500 a year of the body between a robot's last joint and its tool flange. It also holds the tool's buttons, sockets and circuit board, and keeps splashes out. Rear face z = 0, front face z = 41, outside Ø78.

- Joint: spigot Ø65.9, 9.5 long, with M3 threads at z = 4.9, every 45° from 22.5°, and an end slot for a 3 mm pin at 0°. A rubber sleeve, 10 wide and 1.2 thick, covers the screws.
- Flange: pilot Ø63.96, 1.5 long; six M2.5 screws on Ø70 from 30°, reaching 6 in; a 3.05 key slot at 0°, radius 34.7. A silicone light ring, Ø78 outside and 1.6 thick, is squeezed by 0.8 between flange and front face and seals them.
- Board: Ø60, rear at z = 39.3, three M2 screws on Ø54 from 0°. Its plugs behind reach radius 22.6.
- At z = 21: M12×0.75 buttons at ±70°, bezel Ø15; M8×0.5 sockets at 0° and 180°, collar Ø10.

Twist and bending peak at 54 N m each.

The shape is a tube with steps, so I turn it from thick 6061 tube and mill only the seats for buttons and sockets. A Ø64 bore leaves a 7 mm wall. After the flat seats, 5.5 mm of thread remains for the buttons and 6.4 for the sockets.

At the rear the bore opens to Ø66 for the spigot, and the outside steps down to Ø75.6 for the sleeve. Of the eight countersunk M3 screws, bending loads one with 2 × 54 / (8 × 0.033) = 409 N. Their sinks lie 0.1 mm beyond the threads and draw the joint shut.

A 6 mm ledge near the front carries the board. Its Ø48 opening clears the plugs by 1.4 mm. In the front face a 3 mm pin, set 4 mm deep, keys the flange. If it took all the twist, the hole would bear 54,000 / 34.7 / 12 = 130 MPa, within what 6061-T6 stands. Black anodising finishes it.

CAD program (build123d, mm):

```python
"""Tool body, drawn in the last joint's coordinates: rear face at z = -46, front face at z = -87. The brief's z is -46 minus the z used here."""

from functools import cache
from typing import NamedTuple
from build123d import *

SHOULDER_HEIGHT = 122
UPPER_ARM = 425  # J2 to J3
FOREARM = 392  # J3 to J4
FOREARM_OFFSET = 131  # from the upper arm's centre line to the forearm's
WRIST_OFFSET = 127  # from the forearm's centre line to J5
POSE = (0, -20, 90, 70, 90, 10)  # J1 to J6, from the upright arm
LEAD = 0.5  # lead-in chamfer
PITCH = {2: 0.4, 2.5: 0.45, 3: 0.5, 4: 0.7, 6: 1}
CLEARANCE = {2: 2.4, 2.5: 2.9, 3: 3.4, 4: 4.5, 8: 9}
SUNK_HEAD = {3: (6.72, 2), 4: (8.96, 2.5)}  # ISO 10642: head, key
PIN_HOLE = 3.02


class LARGE:
    """J1 to J3: size 25 strain-wave gear, 80 mm motor."""

    name = "Large"
    r, wall = 58, 4
    out, face, port = -66, -67.5, 77  # the housing's end, the next link's end, the port's end
    band, band_wall = 11, 1.5
    rim, slant, rim_proud = 45, 20, 1.8
    blend = (36, 65)  # where the port's blend meets the barrel: at the sides, in the crotch
    cap_wall = 2.5
    # The cap's rings from the rim to the crown: x and z on the far side, x and z on the port's side, half width
    cap_rings = ((-56.2, 69, 55.7, 79.5, 55.9), (-55, 80.5, 54.8, 82.2, 54.9), (-43, 85.8, 52, 83.3, 50), (-27, 92.5, 24, 92.5, 27), (-6, 92.5, -6, 92.5, 0))
    pillar_r, pillar_angle = 49.2, 90
    # Connections
    spigot_r, spigot, spigot_bore_r = 51, 10.5, 43
    screws, screw, radial_screw, pin, screw_line = 12, 4, 12, 10, -5.4
    # Reducer and output bearing
    gear_r, gear_bolt_r, gear_screw, seat_r, seat = 55, 51, 35, 47, (-23, -11)
    spline_r, spline_bolt_r, spline_screws, spline_screw, spline = 42.5, 38.5, 16, 30, (-64, -50)
    race_r, outer_ring, inner_ring = 44, (-48.5, -32), (-50, -34)
    flex_r, flex_wall, teeth, flex_rim = 30.6, 0.6, (-58, -48), (-32, -28.7)
    collar_r, web, web_r = 53.4, -70, 43
    cord = 1.5
    # Motor and its shaft
    carrier_r, carrier_end, carrier_pilot, hub_r, hub_end = 46, 16, 1.7, 27, -41
    stator_r, stack, winding, rotor_r, rotor_bore_r = 40, (-18, 7), 5, 24.5, 20
    bearing, front_bearing, rear_bearing, washer = (35, 47, 7), -35, 11, (42, 0.5)
    snap_ring = (48.2, 1.5, 2.3)  # SB 47: groove, thickness, width
    seal, tube_seal = (35, 42, 4), (20, 26, 4)
    drive_r, flats, clip, nose, tail_r, shaft_bore_r = 16, 30, (30.3, 1.5, 3.6, 5.2), -62.5, 14.5, 12
    tube_r, tube_bore_r, tube_bearing = 10, 8.5, (20, 27, 4)
    # Brake, encoders and board
    plate_top, plate_screw, leg_screw = 21, (3, 12), (3, 30)
    brake_r, brake_top, brake_bolt_r, brake_screw = 34, 37, 30, (3, 20)
    shaft_end, ring_top, ring_r, reader = 42, 44.8, (18, 26), (13.5, 29, 14)
    deck, deck_r, leg, leg_fillet = 48.5, 32, 22, 10.5
    board_r, notch = 53, (39.5, 26)
    lead_r, motor_lead, by_port = 37.5, 3.5, (50, 7)
    motor_plug, motor_holes = (13, 5.4, 20), (3.5, 1.9)
    # Output at the joint, N m, as the gear bears; the motor gives the lasting torque through a gear of 66 % efficiency
    rated, peak = 140, 204


class SMALL:
    """J4 to J6: compact size 17 strain-wave gear, 52 mm motor."""

    name = "Small"
    r, wall = 39, 3.5
    out, face, port = -45, -46, 54
    band, band_wall = 10, 1.2
    rim, slant, rim_proud = 30, 25, 1.7
    blend = (22, 43.5)
    cap_wall = 2
    cap_rings = ((-37.7, 65, 37.9, 65.5, 37.8), (-37.2, 71.2, 37.4, 68.4, 37.3), (-31, 73.5, 35, 69.4, 34), (-21, 77, 13, 77, 17), (-8, 77, -8, 77, 0))
    pillar_r, pillar_angle = 31.2, 60
    # Connections
    spigot_r, spigot, spigot_bore_r = 33, 9.5, 26
    screws, screw, radial_screw, pin, screw_line = 8, 3, 10, 8, -5
    # Reducer and output bearing
    gear_r, gear_bolt_r, gear_screw, seat_r, seat = 36.5, 33.5, 25, 30.5, (-15, -7)
    spline_r, spline_bolt_r, spline_screws, spline_screw, spline = 28, 25.5, 8, 20, (-44, -34)
    race_r, outer_ring, inner_ring = 29.3, (-33, -21), (-34, -22.5)
    flex_r, flex_wall, teeth, flex_rim = 20.9, 0.5, (-39.5, -33), (-21, -18)
    collar_r, web, web_r = 35, -48.5, 28.7
    cord = 1
    # Motor and its shaft
    carrier_r, carrier_end, carrier_pilot, hub_r, hub_end = 30, 11, 1.5, 19, -29
    stator_r, stack, winding, rotor_r, rotor_bore_r = 26, (-11, 3), 3.5, 17, 14
    bearing, front_bearing, rear_bearing, washer = (25, 32, 4), -23.5, 7, (29.2, 0.3)
    snap_ring = (32.8, 1.2, 1.75)  # SB 32: groove, thickness, width
    seal, tube_seal = (25, 32, 4), (14, 20, 3)
    drive_r, flats, clip, nose, tail_r, shaft_bore_r = 12, 22.5, (22.9, 1.2, 3, 4.4), -42.5, 10.5, 8.5
    tube_r, tube_bore_r, tube_bearing = 7, 6, (15, 21, 4)
    # Brake, encoders and board
    plate_top, plate_screw, leg_screw = 16, (2, 10), (2, 20)
    brake_r, brake_top, brake_bolt_r, brake_screw = 24, 27, 21, (2, 14)
    shaft_end, ring_top, ring_r, reader = 32, 34.8, (14, 20.5), (10.5, 22, 11)
    deck, deck_r, leg, leg_fillet = 38.5, 23.5, 14, 6.5
    board_r, notch = 34.7, (21.5, 22)
    lead_r, motor_lead, by_port = 29.5, 2.5, (32, 7)
    motor_plug, motor_holes = (12.7, 5.8, 17.6), (3, 1)
    # Output at the joint, N m: lasting from the motor through a gear of 60 % efficiency, peak as the gear bears
    rated, peak = 24, 54


UPPER_LENGTH = UPPER_ARM - 2 * LARGE.port
SPACER = WRIST_OFFSET + SMALL.face - SMALL.port
LIGHT_RING = (-93, -87)
TOOL_SCREW_R = 35
TOOL_SCREW = (2.5, 14)
TOOL_SCREWS = 6
TOOL_PIN_R = 34.7
TOOL_PIN = 8
TOOL_FITTINGS, BUTTON_ANGLE, BUTTON, TOOL_SOCKET = -67, 70, (12, 15), (8, 10)
TOOL_BORE_R = 32
TOOL_LEDGE = (-85.3, -79.3)
TOOL_LEDGE_R = 24
TOOL_BOARD_SCREW_R = 27
TOOL_BOARD_SCREW = (2, 6)
FLIP = Rot(180, 0, 0)


def circle_of(r, z, count, start=0, facing=1):
    """Places on a bolt circle; their Z points out of the face, up or down."""
    return [Rot(0, 0, start + k * 360 / count) * Pos(r, 0, z) * (Location() if facing > 0 else FLIP) for k in range(count)]


def around(r, z, count, start=0):
    """Places round a barrel; their Z points outward."""
    return [Rot(0, 0, start + k * 360 / count) * Pos(r, 0, z) * Rot(0, 90, 0) for k in range(count)]


def profile(*corners):
    """A half section through corners (r, z), or (r, z, chamfer)."""
    points = []
    for k, (r, z, *edge) in enumerate(corners):
        here = Vector(r, 0, z)
        sides = [Vector(c[0], 0, c[1]) for c in (corners[k - 1], corners[(k + 1) % len(corners)])]
        points += [here + (side - here).normalized() * edge[0] for side in sides] if edge else [here]
    return Face(Wire.make_polygon(points))


class Holes(NamedTuple):
    """A pattern of like holes, each drilled against the Z of its place."""

    name: str
    places: list
    d: float
    depth: float
    tap: float = 0
    tap_depth: float = 0
    sink: float = 0
    ream: bool = False


def tapped(name, places, size, length, through=False):
    return Holes(name, places, size - PITCH[size], length + 3 * PITCH[size], size, length + (2 * PITCH[size] if through else 0))


def drill(*patterns):
    for holes in patterns:
        r, over = holes.d / 2, 0.4
        if holes.tap:
            mouth = [(r, -holes.tap_depth), (holes.tap / 2, -holes.tap_depth), (holes.tap / 2, over)]
        elif holes.sink:
            mouth = [(r, r - holes.sink / 2), (holes.sink / 2 + over, over)]
        else:
            mouth = [(r, over)]
        bore = Solid.revolve(profile((0, -holes.depth), (r, -holes.depth), *mouth, (0, over)), 360, Axis.Z)
        with Locations(*holes.places):
            add(bore, mode=Mode.SUBTRACT)


def seat_r(s):
    return s.r - s.band_wall


def clocking_pin(s):
    return around(seat_r(s), s.screw_line, 1)


def socket_holes(s, at=Location()):
    through = seat_r(s) - s.spigot_r + 1
    sunk = [at * place for place in around(seat_r(s), s.screw_line, s.screws, 180 / s.screws)]
    return [
        Holes("radial screws", sunk, CLEARANCE[s.screw], through, sink=SUNK_HEAD[s.screw][0] + 0.4),
        Holes("clocking pin", [at * place for place in clocking_pin(s)], PIN_HOLE, through, ream=True),
    ]


def port_place(s):
    return Pos(s.port, 0, 0) * Rot(0, 90, 0)


UPPER_FAR_END = Pos(0, 0, UPPER_LENGTH) * FLIP
BUTTON_SEAT, TOOL_SOCKET_SEAT = SMALL.r - 1.5, SMALL.r - 0.6


def button_places(r=BUTTON_SEAT):
    return [place for side in (1, -1) for place in around(r, TOOL_FITTINGS, 1, side * BUTTON_ANGLE)]


def tool_socket_places(r=TOOL_SOCKET_SEAT):
    return around(r, TOOL_FITTINGS, 2)


def tool_screws(z):
    return circle_of(TOOL_SCREW_R, z, TOOL_SCREWS, 180 / TOOL_SCREWS, facing=-1)


def tool_board_screws(z):
    return circle_of(TOOL_BOARD_SCREW_R, z, 3, 0, facing=-1)


def tool_body_holes():
    s = SMALL
    return [
        tapped("flange screws", tool_screws(LIGHT_RING[1]), TOOL_SCREW[0], 7.5),
        Holes("flange pin", circle_of(TOOL_PIN_R, LIGHT_RING[1], 1, facing=-1), PIN_HOLE, TOOL_PIN / 2, ream=True),
        tapped("board screws", tool_board_screws(TOOL_LEDGE[0]), TOOL_BOARD_SCREW[0], TOOL_LEDGE[1] - TOOL_LEDGE[0], through=True),
        Holes("button seats", button_places(s.r), BUTTON[1] + 0.5, s.r - BUTTON_SEAT),
        Holes("buttons, fine thread", button_places(), BUTTON[0] - 0.75, 9, BUTTON[0], 8),
        Holes("socket seats", tool_socket_places(s.r), TOOL_SOCKET[1] + 0.5, s.r - TOOL_SOCKET_SEAT),
        Holes("sockets, fine thread", tool_socket_places(), TOOL_SOCKET[0] - 0.5, 9, TOOL_SOCKET[0], 8),
        *socket_holes(s, Pos(0, 0, s.face)),
    ]


@cache
def make_tool_body():
    s, front, neck = SMALL, LIGHT_RING[1], SMALL.face - SMALL.band
    with BuildPart() as body:
        revolve(profile((TOOL_BORE_R, front, LEAD), (s.r, front), (s.r, neck, 0.3), (seat_r(s), neck), (seat_r(s), s.face), (s.spigot_r, s.face, LEAD), (s.spigot_r, neck), (TOOL_BORE_R, neck),
                        (TOOL_BORE_R, TOOL_LEDGE[1]), (TOOL_LEDGE_R, TOOL_LEDGE[1]), (TOOL_LEDGE_R, TOOL_LEDGE[0]), (TOOL_BORE_R, TOOL_LEDGE[0])), Axis.Z)
        drill(*tool_body_holes())
    return body.part


def upright(k):
    """At J2 to J5 the arm stands upright half a turn from where the pieces are drawn."""
    return Rot(0, 0, 180 if 2 <= k <= 5 else 0)


def turned(place, k):
    """Turned by the angle of joint k."""
    return place * upright(k) * Rot(0, 0, POSE[k - 1])


def on_socket(s, socket):
    return socket * Pos(0, 0, -s.face)


def by_port(s, spigot):
    return spigot * port_place(s).inverse()


OUT1 = Pos(0, 0, SHOULDER_HEIGHT)
J1 = turned(OUT1, 1)
OUT2 = on_socket(LARGE, J1 * port_place(LARGE))
J2 = turned(OUT2, 2)
UPPER = J2 * port_place(LARGE)
J3 = by_port(LARGE, UPPER * UPPER_FAR_END)
OUT3 = turned(J3, 3)
ELBOW = OUT3 * Pos(0, 0, -FOREARM_OFFSET)
J4 = ELBOW * Pos(FOREARM, 0, 0) * Rot(0, 180, 0)
OUT4 = turned(J4, 4)
WRIST = OUT4 * Pos(0, 0, SMALL.face - SPACER)
J5 = by_port(SMALL, WRIST)
OUT5 = turned(J5, 5)
J6 = by_port(SMALL, OUT5 * Pos(0, 0, SMALL.face))
OUT6 = turned(J6, 6)
LARGE.housings, LARGE.outputs = (J1, J2, J3), (OUT1, OUT2, OUT3)
SMALL.housings, SMALL.outputs = (J4, J5, J6), (OUT4, OUT5, OUT6)
LARGE.sockets = [out * Pos(0, 0, LARGE.face) for out in LARGE.outputs] + [J2 * port_place(LARGE), J3 * port_place(LARGE)]
SMALL.sockets = [out * Pos(0, 0, SMALL.face) for out in SMALL.outputs] + [J4 * port_place(SMALL), J5 * port_place(SMALL)]

result = make_tool_body()
```
